An air filter-regulator has to hang behind a press's column. Datum: the column's flat rear face, and the height of the regulator's shoulder.

The regulator's axis is vertical, 34 mm behind the face. Above the shoulder it has a threaded neck, 30 mm in diameter and 12 mm high, with a ring nut 39 mm across and 8 mm thick. Above that is a 28 mm knob, turned by hand. The column offers two M4 threads, 24 mm apart and 22 mm above the shoulder, reached with a straight key from behind.

Regulator, gauge and attached valves weigh about 0.45 kg. Allow a further 100 N downwards from a hand or a snagged hose. Shop air, dust, occasional knocks. 300 a year.

Neck and nut decide the thickness. The nut needs 8 of the 12 mm, so the shelf may be 4 mm at most. I take 3.42 mm S235.

An angle with one bend does the job: laser cut, folded with a 3.5 mm inside radius, then powder coated against knocks and damp. The shelf lies on the regulator's shoulder and the upright rises 32 mm up the column. 100 N at 34 mm gives about 40 MPa at the bend across the 44 mm width.

The neck's hole is 30.5 mm. The shelf ends in a 22 mm radius around it, so the 39 mm nut has metal under its whole rim.

The two 4.5 mm screw holes sit 22 mm up. There the M4 heads clear the top of the nut by 7 mm. The knob would stand in the key's way, so the bracket is screwed on before the regulator goes in.

CAD program (build123d, mm):

```python
"""Regulator bracket. The origin is on the column's back, level with the shelf's underside"""

from build123d import *

UP = (Align.CENTER, Align.CENTER, Align.MIN)
PX = (1, 0, 0)
PY = (0, 1, 0)
PZ = (0, 0, 1)
SIDES = (-1, 1)
M3 = 3
M4 = 4
M5 = 5
M6 = 6
M8 = 8
CLEARANCE = {M3: 3.4, M4: 4.5, M5: 5.5, M6: 6.6, M8: 9}
SHEET_T, BEND_R = 1.52, 1.5
BRACKET_T, BRACKET_R = 3.42, 3.5
THROAT = 82
COLUMN_L = 75
COLUMN_REAR = THROAT + COLUMN_L
REGULATOR_X = 191
REGULATOR_NECK_D = 30
BRACKET_W, BRACKET_H, BRACKET_SPAN, BRACKET_HOLE_Z = 44, 32, 24, 22


def folded(plane, points, thickness=SHEET_T, radius=BEND_R):
    """Section of folded sheet along its middle line."""
    with BuildSketch(plane) as sheet:
        with BuildLine():
            FilletPolyline(*points, radius=radius + thickness / 2)
        trace(line_width=thickness)
    return sheet.sketch


def at(origin, z=PZ, x=None):
    """Places a piece with its own z (and x) along the given ways."""
    return Plane(origin, x_dir=x or (PY if z[0] else PX), z_dir=z).location


mid, reach = BRACKET_T / 2, REGULATOR_X - COLUMN_REAR
with BuildPart() as bracket:
    extrude(folded(Plane.XZ, [(mid, BRACKET_H), (mid, mid), (reach, mid)], BRACKET_T, BRACKET_R), BRACKET_W / 2, both=True)
    with Locations((reach, 0)):
        Cylinder(BRACKET_W / 2, BRACKET_T, align=UP)
        Hole(REGULATOR_NECK_D / 2 + 0.25)
    with Locations(*[at((BRACKET_T, s * BRACKET_SPAN / 2, BRACKET_HOLE_Z), PX) for s in SIDES]):
        Hole(CLEARANCE[M4] / 2, BRACKET_T)

result = bracket.part
```
